Please design the vessel that holds liquid nitrogen round a hanging trap. Zero is the highest point of the rim; depths go down from there.

The trap is Ø50 with a round end 200 deep. It needs at least 17 mm of space all round and 40 below. A support ring rests on the rim, with a spigot of Ø88 reaching 17 deep. The liquid stands up to 20 deep, and there must be at least 0.9 litre of it.

Your vessel becomes the inside wall of a vacuum flask. The outer wall is borosilicate with a bore of Ø111, its round bottom centred 200 deep. Its mouth turns in to a crown circle of Ø102.5, 4 thick with a 6.25 outside radius, where the two are fused. Your piece must pass through that mouth first. Air pushes outwards with 1 bar, at −196 °C. Yearly need is 300.

The bore is Ø90, which gives the spigot 1 mm a side and the trap 20. With a round bottom 245 deep, the flask holds 1,336 ml up to the liquid line. The trap takes 337 ml of that, so one litre is left.

Borosilicate matches the outer wall and shrinks little: 200 × 3.3 × 10⁻⁶ × 216 is 0.14 mm between the cold wall and the warm one. The lathe closes a tube to a hemisphere and flares its mouth.

The wall is 2 mm. Hoop tension is 0.1 × 46 / 2 = 2.3 MPa. The outside is Ø94, so the gap to the outer wall is an even 8.5.

Air pushes the bottom down with 0.1 × π × 45² = 636 N, and the rim holds it. The wall therefore thickens to 4 over 20 mm below the flare. At Ø98 there it still passes the Ø102.5 mouth.

The model, in CadQuery:

```python
"""Inner flask."""

import math

import cadquery as cq

FLASK_R = 57.5
MOUTH_R, DEWAR_DEPTH, FLASK_WALL = 45, 245, 2
RIM_WALL, RIM_TAPER = 4, 20  # glass gathered at the rim, which bears the air's load on the inner flask
RIM_ROLL = (FLASK_R - MOUTH_R) / 2
CROWN_R = MOUTH_R + RIM_ROLL
FLASK_H = DEWAR_DEPTH - MOUTH_R  # from the centre of the round bottoms to the rim


def inner_flask_section():
    """Round bottom about the origin, and a flared mouth."""
    shoulder = FLASK_H - RIM_ROLL
    air, thin, thick = [MOUTH_R + wall for wall in (0, FLASK_WALL, RIM_WALL)]
    diagonal = math.sqrt(0.5)
    outer_roll, inner_roll = [radius * diagonal for radius in (RIM_ROLL, RIM_ROLL - RIM_WALL)]
    return (
        cq.Workplane("XZ")
        .moveTo(0, -thin)
        .threePointArc((thin * diagonal, -thin * diagonal), (thin, 0))
        .lineTo(thin, shoulder - RIM_TAPER)
        .lineTo(thick, shoulder)
        .threePointArc((CROWN_R - inner_roll, shoulder + inner_roll), (CROWN_R, FLASK_H - RIM_WALL))
        .lineTo(CROWN_R, FLASK_H)
        .threePointArc((CROWN_R - outer_roll, shoulder + outer_roll), (air, shoulder))
        .lineTo(air, 0)
        .threePointArc((air * diagonal, -air * diagonal), (0, -air))
        .close()
    )


section = inner_flask_section()

result = section.revolve(360, (0, 0, 0), (0, 1, 0))
```
